Small sensors of differing sizes have to be held down on a turntable, and each table comes with two of these clamps to do it. Distances are from the table's centre: M6 threads lie in radial rows at 75, 100, 125 and 150 mm; a typical sensor has a 4 mm thick ear ending near 34 mm; a bought rubber cap for 12 x 7 mm bar protects the ear, and a bought M6 levelling screw with a 16 mm foot props up the outer end on the table. Each clamp presses with up to 200 N, held by one M6 screw at 75 or 100 mm, and must adjust without steps; 80 a year, indoors.

The clamp is a lever: ear at one end, levelling screw at the other, clamping screw between. It is milled from 6061-T6 flat bar and anodised, 93 mm long, 22 mm wide and 11 mm thick.

The nose narrows to a tongue of 12 x 7 mm, which is what the bought rubber cap fits. A slot 54 mm long and 6.6 mm wide lets the clamp slide 47 mm on its screw. That is more than the 25 mm between threads, so one of them always suits and adjustment has no steps.

The outer end is tapped M6 through its full 11 mm for the levelling screw, 6 mm of metal away from the slot.

With the screw at 100 mm, 200 N on the ear bends the slotted section with 200 x 68 = 13.6 N m. On two flanks of 7.7 x 11 mm that is 44 MPa, a fraction of what the alloy yields at.

The model, in build123d:

```python
"""Strap clamp."""

from typing import NamedTuple
from build123d import *

STRAP_NOSE, STRAP_FROM, STRAP_TO, STRAP_W, STRAP_T = 31, 44, 124, 22, 11
TONGUE_W = 12
SLOT_FROM = 54
SLOT_TO = 108
SLOT_W = 6.6
JACK_R = 117
PITCH = {2.5: 0.45, 3: 0.5, 4: 0.7, 5: 0.8, 6: 1, 8: 1.25, 10: 1.5}
DOWN = (Align.CENTER, Align.CENTER, Align.MAX)


class Holes(NamedTuple):
    """Like holes in one face. depth is that of the full diameter or thread; cbore is (diameter, depth), csink a diameter, fine a pitch."""

    face: Plane
    points: list
    kind: str
    d: float
    depth: float
    through: bool = False
    cbore: tuple = None
    csink: float = 0
    fine: float = 0

    @property
    def pitch(self):
        return self.fine or PITCH.get(self.d, 0)

    @property
    def core(self):
        """The drill's diameter."""
        return self.d if self.kind == "drill" else round((self.d - (self.pitch if self.kind == "tap" else 0.2)) * 20) / 20

    @property
    def drilled(self):
        """How deep the drill goes in a blind hole."""
        return self.depth + (2 * self.pitch if self.kind == "tap" else 1 if self.kind == "ream" else 0)

    def reversed(self):
        """The same through holes, seen from their far face."""
        far = Plane(self.face.offset(-self.depth).origin, x_dir=self.face.x_dir, z_dir=-self.face.z_dir)
        return self._replace(face=far, points=[(x, -y) for x, y in self.points])

    def seats(self, place=Location(), lift=0):
        """Where the heads of the screws bear."""
        return [place * self.face.location * Pos(x, y, lift - (self.cbore[1] if self.cbore else 0)) for x, y in self.points]


def tapped(face, points, size, depth, through=False, fine=0):
    return Holes(face, points, "tap", size, depth, through, fine=fine)


def drill(*patterns):
    """Cuts the holes in the part that is being built."""
    for holes in patterns:
        with Locations(*[holes.face.location * Pos(x, y) for x, y in holes.points]):
            Cylinder(holes.d / 2, holes.depth, align=DOWN, mode=Mode.SUBTRACT)
            if holes.kind != "drill" and not holes.through:
                Cylinder(holes.core / 2, holes.drilled, align=DOWN, mode=Mode.SUBTRACT)
            if holes.cbore:
                Cylinder(holes.cbore[0] / 2, holes.cbore[1], align=DOWN, mode=Mode.SUBTRACT)
            if holes.csink:
                Cone(holes.d / 2, holes.csink / 2, (holes.csink - holes.d) / 2, align=DOWN, mode=Mode.SUBTRACT)


def upper(z):
    return Plane.XY.offset(z)


JACK_THREAD = tapped(upper(STRAP_T), [(JACK_R, 0)], 6, STRAP_T, True)
STRAP_R = 2
STRAP_OUTLINE = [(STRAP_NOSE, -TONGUE_W / 2), (STRAP_FROM, -TONGUE_W / 2), (STRAP_FROM, -STRAP_W / 2), (STRAP_TO, -STRAP_W / 2)]
STRAP_OUTLINE += [(x, -y) for x, y in STRAP_OUTLINE[::-1]]
TONGUE_T = 7

with BuildPart() as strap:
    with BuildSketch() as plan:
        Polygon(*STRAP_OUTLINE, align=None)
        fillet(plan.vertices(), STRAP_R)
        with Locations(((SLOT_FROM + SLOT_TO) / 2, 0)):
            SlotOverall(SLOT_TO - SLOT_FROM, SLOT_W, mode=Mode.SUBTRACT)
    extrude(amount=STRAP_T)
    with Locations((STRAP_FROM, 0, TONGUE_T)):
        Box(STRAP_FROM, STRAP_W, STRAP_T, align=(Align.MAX, Align.CENTER, Align.MIN), mode=Mode.SUBTRACT)
    drill(JACK_THREAD)

result = strap.part
```
